Job: carry a robot's tool drive and tilt it about the wrist axis, between two fork faces at y = ±47.

Datum: where the tilt axis (y) crosses the tool axis (x).
- Left: tilt reducer, output face at y = 29, 38 mm pilot, six M5 threads on a 27 circle, 4 mm dowel at radius 13.5. Its fixed housing, 63 across, reaches in to y = 33. Peak torque 56 Nm.
- Right: bearing hub, seat at y = -36, spigot 40, flange 62, six M4 on a 52 circle.
- Front: tool reducer on a face at x = 98, pilot 52, six M4 on a 65 circle. Behind it a shaft sleeve, 32 mm, with a 50 mm flange seated at x = 82 and four M3 on a 42 circle.
- Two mitre gears, 27 across, mesh at the centre in grease that must stay in.
- A 4 mm gauge pin through the left fork ear, at x = 0, z = 45, sets the tilt's zero.
- A clip for the air hoses stands on the snout's left side, with an M4 screw at x = 72, z = 5.

The wrist tilts 115° each way. The fork's root, 116 high, is 79 mm behind the axis at its upper and lower edges and 77 at mid-height. Splashes and knocks are normal. 300 a year.

Three drives meet here on two crossing axes, round a closed room for grease. A cored sand casting in A356, heat-treated to T6, gives that room. The seats are then machined from both sides and the front.

The drum is 90 wide, 2 mm clear of each fork face, and about 120 across. Its cored chamber, 98 across and 40 wide, saves weight and leaves a wall of about 11 mm.

On the left a 68 mm recess clears the fixed reducer housing by 2.5 mm. Behind it a 9 mm web takes the six M5 screws. To pass 56 Nm by friction each needs 56 / (6 × 0.0135 × 0.15) = 4.6 kN, well within an M5 of high grade. Their holes lead out of the grease room, so the screw heads and the reducer's output face are set in liquid gasket.

The rectangular snout, 82 × 90, has room for the 65 mm screw circle. At 115° of tilt it passes the edge of the fork's root by 1.7 mm. That is close for two raw castings, which can each be about 1 mm out. So every wrist is first tilted slowly to both ends, and the root's edge is filed back where the gap is under 1 mm. Two M6 ports in the drum let grease in at one while the other vents. The drum's left face also has a 4 mm hole for the gauge pin, and the snout's left side an M4 thread for the hose clip.

CAD program (build123d, mm):

```python
"""Wrist body."""

import math
from collections import namedtuple
from functools import cache
from build123d import *

STOCK = 3
DRAFT = 1.5
LEAD = 0.5
PLAY = 0.04
CLEARANCE = {3: 3.4, 4: 4.5, 5: 5.5, 6: 6.6, 8: 9, 10: 11, 16: 18}
SMALL_PIN = (4, 10)
PIN_TRAVEL = 1
PIN_SPARE = 0.5
Cut = namedtuple("Cut", "kind face spots size depth cast", defaults=[0])
Turned = namedtuple("Turned", "z outside inside grooves", defaults=[(), ()])  # steps are (diameter, length) from z upward
Wave = namedtuple("Wave", "housing output generator flange_z flange_t holes screw taps tap tap_depth dowel")


def face(way, x=0, y=0, z=0):
    """The plane through a point that looks that way."""
    normal = Vector(*[(way[1] == axis) * int(way[0] + "1") for axis in "XYZ"])
    return Plane((x, y, z), x_dir=(0, 1, 0) if way[1] == "X" else (1, 0, 0), z_dir=normal)


def side(y):
    """A side view, x and z, at that y."""
    return face("-Y", y=y)


def polar(radius, angle):
    return radius * math.cos(math.radians(angle)), radius * math.sin(math.radians(angle))


def radial(plane, radius, angle, z=0):
    """The plane that looks outward from a cylinder about another plane's normal."""
    return Plane(plane.location * Rot(0, 0, angle) * face("+X", radius, 0, z).location)


def ring(circle, count, start=0):
    return [polar(circle / 2, start + 360 * k / count) for k in range(count)]


def corners(width, height, x=0, y=0):
    return [(x + a * width / 2, y + b * height / 2) for a, b in ((1, 1), (-1, 1), (-1, -1), (1, -1))]


def from_left(*spots):
    """Spots of a side view, on a face that looks along +y."""
    return [(x, -z) for x, z in spots]


CENTRE = [(0, 0)]
CORD_GROOVE = (2.7, 1.6)
O_RINGS = {"main case": 189, "main carrier": 152, "elbow case": 131, "elbow carrier": 94, "tube": 41, "motor": 91,
           "roll motor": 46, "gear case": 61, "J4 reducer": 103, "J4 output": 80, "hub": 37, "J6 reducer": 49}  # bores
J5_REDUCER = Wave(Turned(-7, [(79, 7), (63 - PLAY, 22)], [(18, 1), (24, 5), (46, 13.5), (38.1, 9.5)]),
                  Turned(-0.5, [(45.6, 12.5), (38, 14)], [(44, 10.5), (19, 5), (14, 1), (0, 10)]),
                  Turned(-14.3, [(10, 6.8), (15, 6.5), (17, 1), (43.8, 7), (12, 3), (10, 5)]), -7, 7, ring(71, 6), 4, ring(27, 6), 5, 9, [polar(13.5, 30)])
J6_REDUCER = Wave(Turned(-6, [(52 - PLAY, 6), (73, 7), (56, 14)], [(37, 18.5), (31.1, 8.5)], [(O_RINGS["J6 reducer"], -4.5, CORD_GROOVE[0])]),
                  Turned(-3, [(36.6, 15), (31, 12)], [(35, 13), (0, 14)]),
                  Turned(-6, [(18, 4), (34.8, 7)], [(8, 11)]), 0, 7, ring(65, 6), 4, ring(17, 6), 4, 9, [polar(12, 30)])


def dowel_hole(plane, spots, pin, spare=0):
    """For half of the pin, and a depth to spare."""
    return Cut("dowel", plane, spots, pin[0], pin[1] / 2 + spare)


def outward(plane, spot):
    """At a spot, with x pointing away from the plane's origin."""
    return Plane(plane.location * Pos(*spot) * Rot(0, 0, math.degrees(math.atan2(spot[1], spot[0]))))


SIDE_Y = 55
J5_ZERO = (0, 45)
WRIST_R, WRIST_HALF, SNOUT_END, SNOUT_HALF, SNOUT_DEPTH = 60, 45, 98, 41, 45
J5_OUTPUT_Y, J5_WEB, HUB_SEAT_Y, SLEEVE_SEAT_X, SLEEVE_D = SIDE_Y - 26, 9, -36, 82, 32
CHAMBER_R, CHAMBER_Y = 49, (-23, 17)
HUB_SCREWS, SLEEVE_SCREWS = ring(52, 6, 30), ring(42, 4, 45)
WRIST_PLUGS = [radial(side(0), WRIST_R + 0.5, angle) for angle in (-65, -140)]  # the mitre gears' room is filled to two thirds at one while the other vents
SNOUT_CLIP_AT = (72, 5)
SNOUT = face("+X", SNOUT_END)
J5_HEADS = side(J5_OUTPUT_Y - J5_WEB)
WRIST_CUTS = [
    Cut("clear", face("+Y", y=WRIST_HALF), CENTRE, 68, WRIST_HALF - J5_OUTPUT_Y - 5, 62),
    Cut("clear", face("+Y", y=J5_OUTPUT_Y + 5), CENTRE, 68, 3),
    Cut("seat", face("+Y", y=J5_OUTPUT_Y + 2), CENTRE, 38 + PLAY, 2),
    Cut("drill", face("+Y", y=J5_OUTPUT_Y), J5_REDUCER.taps, CLEARANCE[5], J5_WEB + STOCK),
    dowel_hole(face("+Y", y=J5_OUTPUT_Y), from_left(*J5_REDUCER.dowel), SMALL_PIN, PIN_SPARE),
    Cut("dowel", face("+Y", y=WRIST_HALF), from_left(J5_ZERO), SMALL_PIN[0], 8),
    Cut("tap", face("+Y", y=SNOUT_HALF), from_left(SNOUT_CLIP_AT), 4, 10),
    Cut("clear", side(-WRIST_HALF), CENTRE, 64, WRIST_HALF + HUB_SEAT_Y, 34),
    Cut("seat", side(HUB_SEAT_Y), CENTRE, 40, CHAMBER_Y[0] - HUB_SEAT_Y + 1, 34),
    Cut("clear", side(CHAMBER_Y[1]), CENTRE, 38, J5_HEADS.origin.Y - CHAMBER_Y[1]),
    Cut("tap", side(HUB_SEAT_Y), HUB_SCREWS, 4, 8.5),
    Cut("flat", SNOUT.offset(STOCK + 1), CENTRE, (2 * SNOUT_HALF + 4, 2 * SNOUT_DEPTH + 4), STOCK + 1),
    Cut("seat", SNOUT, CENTRE, 52, SNOUT_END - SLEEVE_SEAT_X, SLEEVE_D - 2 * STOCK),
    Cut("seat", face("+X", SLEEVE_SEAT_X), CENTRE, SLEEVE_D, 40, SLEEVE_D - 2 * STOCK),
    Cut("tap", SNOUT, J6_REDUCER.holes, 4, 9),
    Cut("tap", face("+X", SLEEVE_SEAT_X), SLEEVE_SCREWS, 3, 7),
    *[Cut("tap through", port, CENTRE, 6, WRIST_R - CHAMBER_R + 1) for port in WRIST_PLUGS]]
DOWN = (Align.CENTER, Align.CENTER, Align.MAX)


def outline(plane, points):
    """A closed sketch through points; a third number rounds that corner."""
    area = sum(a[0] * b[1] - a[1] * b[0] for a, b in zip(points, [*points[1:], points[0]]))
    with BuildSketch() as sketch:
        Polygon(*[point[:2] for point in points][::1 if area > 0 else -1], align=None)
        for point in points:
            if len(point) > 2:
                fillet(sketch.vertices().sort_by_distance((*point[:2], 0))[0], point[2])
    return plane * sketch.sketch


def rounded(plane, width, height, radius, x=0, y=0):
    return outline(plane, [(*corner, radius) for corner in corners(width, height, x, y)])


def stadium(plane, start, end, radius):
    with BuildSketch(plane) as sketch, Locations(((start + end) / 2, 0)):
        SlotCenterToCenter(end - start, 2 * radius)
    return sketch.sketch


def spin(points, plane=Plane.XY, mode=Mode.ADD):
    """Revolves a half section of (radius, height) about the plane's normal."""
    return revolve(outline(Plane(plane.origin, plane.x_dir, -plane.y_dir), points), Axis(plane.origin, plane.z_dir), mode=mode)


def drafted(sketch, right, left, draft=DRAFT, mode=Mode.ADD):
    """Extrudes a side view from the parting to both sides, with draft."""
    for amount, way in ((right, -1), (left, 1)):
        if amount:
            extrude(sketch, amount, dir=(0, way, 0), taper=draft, mode=mode)


def machine(cuts):
    """Faces, pockets, seats and holes."""
    for cut in cuts:
        if cut.kind in ("flat", "pocket"):
            extrude(rounded(cut.face, *cut.size, 6 if cut.kind == "pocket" else 0.5, *cut.spots[0]), -cut.depth, mode=Mode.SUBTRACT)
        elif cut.kind == "notch":  # open toward the angle that each spot gives
            for x, y, angle in cut.spots:
                extrude(stadium(Plane(cut.face.location * Pos(x, y) * Rot(0, 0, angle)), 0, 2 * cut.size, cut.size / 2), -cut.depth, mode=Mode.SUBTRACT)
        elif cut.kind == "slot":
            for spot in cut.spots:
                extrude(stadium(outward(cut.face, spot), -PIN_TRAVEL / 2, PIN_TRAVEL / 2, cut.size / 2), -cut.depth, mode=Mode.SUBTRACT)
        elif cut.kind == "back face":
            spin([(cut.cast / 2, 0), (cut.size / 2, 0), (cut.size / 2, -cut.depth), (cut.cast / 2, -cut.depth)], cut.face, Mode.SUBTRACT)
        elif cut.kind == "seat":
            r = cut.size / 2
            spin([(0, 0), (r + LEAD, 0), (r, -LEAD), (r, -cut.depth), (0, -cut.depth)], cut.face, Mode.SUBTRACT)
        else:
            with Locations(cut.face), Locations(*cut.spots):
                Cylinder(cut.size / 2, cut.depth, align=DOWN, mode=Mode.SUBTRACT)


@cache
def wrist_skin():
    with BuildPart() as skin:
        drafted(outline(side(0), [(0, -SNOUT_DEPTH), (SNOUT_END + STOCK, -SNOUT_DEPTH), (SNOUT_END + STOCK, SNOUT_DEPTH), (0, SNOUT_DEPTH)]), SNOUT_HALF, SNOUT_HALF)
        fillet([edge for edge in skin.edges().filter_by(Axis.X) if abs(edge.center().Y) > SNOUT_HALF - 1], 4)
        spin([(0, -WRIST_HALF), (WRIST_R - 0.5, -WRIST_HALF, 1.5), (WRIST_R + 0.5, 0), (WRIST_R - 0.5, WRIST_HALF, 1.5), (0, WRIST_HALF)], face("+Y"))
        fillet(skin.edges(Select.NEW), 2)
        spin([(0, J5_OUTPUT_Y + 5), (31, J5_OUTPUT_Y + 5, 2), (31.5, 50), (0, 50)], face("+Y"), Mode.SUBTRACT)
    return skin.part


@cache
def wrist_room():
    low, high = CHAMBER_Y
    with BuildPart() as room:
        spin([(0, -50), (17, -50), (17, low), (CHAMBER_R, low, 6), (CHAMBER_R, high, 6), (0, high)], face("+Y"))
        spin([(0, 20), (SLEEVE_D / 2 - STOCK, 20), (SLEEVE_D / 2 - STOCK, SNOUT_END + 10), (0, SNOUT_END + 10)], face("+X"))
    return room.part


with BuildPart() as wrist:
    add(wrist_skin())
    add(wrist_room(), mode=Mode.SUBTRACT)
    machine(WRIST_CUTS)

result = wrist.part
```
